Wanted is the body of a driven robot wheel that will have a soft tyre moulded onto it, to a finished 90 mm diameter and 25 mm width. Distances are from the wheel's mid-plane. The 8 mm steel axle has one flat, 3.2 mm from its centre, that starts 8 mm inboard; a retaining clip sits 8.3 mm outboard. A bearing boss of the gearbox, 27.3 mm across, reaches to within 9.5 mm of the mid-plane on the inboard side. The axle brings up to 1.5 N m. The wheel normally carries 26 N, and about 120 N when somebody tips the robot sideways onto it. It runs on indoor floors with dust and small sills. With two per robot, 8,000 are made a year.

The flat decides the material. At 1.5 N m its edge sees about 1,500 / (16 × 2.4² / 3) = 49 N/mm², too much for a plain soft plastic, so I mould the hub in nylon with 30% glass.

The hub is 16 mm long and fills the room between the start of the flat and the clip, with 0.3 mm of play. The flat bears over the whole length. The round part of the bore opens slightly toward both ends so that the core pins release.

A 2.5 mm web in the mid-plane joins hub and rim, with eight ribs of 1.8 mm on each side. The ribs stop 7 mm from the mid-plane, which leaves 2.5 mm to the gearbox's boss.

The rim is 80 mm across at its edges and 80.8 mm in the middle. That taper lets both mould halves draw off, and the ridge helps to keep the tyre from creeping sideways.

CAD program (FreeCAD, mm):

```python
"""Wheel hub."""

import FreeCAD as App
import Part
from FreeCAD import Vector
from math import radians, tan

Z = Vector(0, 0, 1)
THIN = 2.5
DRAFT = 1
WHEEL_W = 25
RIM_D = 80
WHEEL_HUB = 16
AXLE_D = 8
AXLE_FLAT = 3.2


def box(x0, x1, y0, y1, z0, z1):
    return Part.makeBox(x1 - x0, y1 - y0, z1 - z0, Vector(x0, y0, z0))


def pad(x, w, h, height, draft=DRAFT):
    """A w by h block centred at x that stands on the XY plane and narrows as it rises."""
    inset = height * tan(radians(draft))
    x0, x1 = x - w / 2, x + w / 2
    block = Part.makeWedge(x0, 0, -h / 2, -h / 2 + inset, x0 + inset,
                           x1, height, h / 2, h / 2 - inset, x1 - inset)
    # the wedge narrows along y; stand it up along z
    block.rotate(Vector(0, 0, 0), Vector(1, 0, 0), 90)
    return block


def turned(points):
    """A body of revolution about z from corners (r, z)."""
    corners = [Vector(x, 0, z) for x, z in points]
    outline = Part.makePolygon(corners + corners[:1])
    return Part.Face(outline).revolve(Vector(0, 0, 0), Z, 360)


def d_socket(d, flat, middle):
    """A moulded bore for a shaft with a flat. The flat bears over its whole length; the round part opens toward both ends."""
    r, straight, reach = d / 2 + 0.025, 2.5, 20
    mouth = r + (reach - straight) * tan(radians(0.55))
    bore = turned([(0, -reach), (mouth, -reach), (r, -straight), (r, straight), (mouth, reach), (0, reach)])
    bore.translate(Z * middle)
    return bore.cut(box(flat + 0.03, d, -d, d, middle - reach, middle + reach))


r, w, hub, web = RIM_D / 2, WHEEL_W / 2, WHEEL_HUB / 2, THIN / 2
upper = [(r, w), (r - 2.2, w), (r - 2.5, web), (7, web), (6.8, hub), (0, hub)]
wheel = turned([(x, -z) for x, z in upper[::-1]] + [(r + 0.4, 0)] + upper)

rib = pad(22.4, 32, 1.8, hub - 1)
ribs = []
for a in range(0, 360, 45):
    for side in (rib, rib.rotated(Vector(0, 0, 0), Vector(1, 0, 0), 180)):
        ribs.append(side.rotated(Vector(0, 0, 0), Z, a))

wheel = wheel.multiFuse(ribs).removeSplitter()
wheel = wheel.cut(d_socket(AXLE_D, AXLE_FLAT, 0))

result = wheel
Part.show(result)
```
